This part is the door that closes a wafer slit between two vacuum chambers. We need 300 a year.

Take the slit's centre on the seat plane as datum. The slit is 336 x 48 mm in a flat seat. A replaceable ring of 4.5 mm cord must surround it, stay in the gate when the gate leaves the seat, and be squeezed 1 mm when metal meets metal.

Behind the gate stands a carrier, its face 18.5 mm from the seat plane. Shims, 0.5 mm nominal, go between them. Four M6 screws come from behind at (±94, ±11) and reach 9.5 mm into the gate. The carrier's ledge supports the lower edge 32.5 mm below centre.

The gate drops 60 mm to open, and must then be clear of the slit. The pocket is 376 mm long. One atmosphere, 2 kN, may act from either side; closing presses with up to 3.8 kN. The face meets chlorine, hydrogen bromide and oxygen plasma at 100 °C.

The ring line comes first: 356 x 55 mm with 14 mm corners, outside the slit all round. Adding 5 mm outside it gives a gate of 366 x 65 mm with 19 mm corners. Dropped 60 mm, its top is 3.5 mm below the sill.

I mill it from 6061-T6 plate and hard anodise it against the plasma. It is 18 mm thick, the carrier's distance less the nominal shim. Under one atmosphere the 89 mm overhang beyond each screw line bends less than 0.05 mm.

The groove is a 60 degree dovetail, 4 mm at the mouth and 3.5 mm deep, so it traps the 4.5 mm cord and leaves 1 mm to squeeze. A 7.5 mm hole at each end lets the cutter in. The price is a lip only 1 mm thick outside the groove's floor, which needs care in handling.

The M6 holes are blind and stop 4.5 mm short of the seal face.

The part in CadQuery (millimetres):

```python
"""Gate. The seal face lies on z = 0."""

from math import radians, tan
import cadquery as cq

PITCH = {3: 0.5, 4: 0.7, 5: 0.8, 6: 1, 8: 1.25, 10: 1.5}
TAP_DRILL = {3: 2.5, 4: 3.3, 5: 4.2, 6: 5, 8: 6.8, 10: 8.5}


def four(x, y):
    return [(x, y), (-x, y), (-x, -y), (x, -y)]


GATE_L = 366
GATE_H = 65
GATE_R = 19
GATE_T = 18
RING_INSET = 5
GATE_LOOP = (GATE_L / 2 - RING_INSET, GATE_H / 2 - RING_INSET, GATE_R - RING_INSET)
GATE_GROOVE, DOVETAIL_ANGLE = (4, 3.5, 7.5), 60  # mouth, depth and entry hole
SHIM_X = 94
SHIM_SCREW = 11
GATE_SCREWS = four(SHIM_X, SHIM_SCREW)
GATE_THREAD = 11.5


def tapped(size, thread, points, z):
    """Blind threads going up from z, drilled two pitches deeper."""
    plane = cq.Workplane("XY", origin=(0, 0, z))
    threads = plane.pushPoints(points).circle(size / 2).extrude(thread)
    drills = (
        plane.pushPoints(points)
        .circle(TAP_DRILL[size] / 2)
        .extrude(thread + 2 * PITCH[size])
    )
    return threads.union(drills)


def loop(x, y, r):
    return (
        cq.Workplane("XY")
        .moveTo(x, 0)
        .lineTo(x, y - r)
        .tangentArcPoint((x - r, y), relative=False)
        .lineTo(-x + r, y)
        .tangentArcPoint((-x, y - r), relative=False)
        .lineTo(-x, -y + r)
        .tangentArcPoint((-x + r, -y), relative=False)
        .lineTo(x - r, -y)
        .tangentArcPoint((x, -y + r), relative=False)
        .close()
    )


def dovetail(line, groove):
    """A groove that traps an O-ring, with the cutter's entry hole at each end."""
    end, (mouth, deep, entry) = line[0], groove
    base = mouth + 2 * deep / tan(radians(DOVETAIL_ANGLE))
    ring = (
        cq.Workplane("XZ")
        .polyline([
            (end - base / 2, -deep),
            (end + base / 2, -deep),
            (end + mouth / 2, 0),
            (end - mouth / 2, 0),
        ])
        .close()
        .sweep(loop(*line))
    )
    entries = (
        cq.Workplane("XY")
        .pushPoints([(end, 0), (-end, 0)])
        .circle(entry / 2)
        .extrude(-deep)
    )
    return ring, entries


ring, entries = dovetail(GATE_LOOP, GATE_GROOVE)

gate = (
    cq.Workplane("XY")
    .rect(GATE_L, GATE_H)
    .extrude(-GATE_T)
    .edges("|Z")
    .fillet(GATE_R)
    .cut(ring)
    .cut(entries)
    .cut(tapped(6, GATE_THREAD, GATE_SCREWS, -GATE_T))
)

result = gate
```
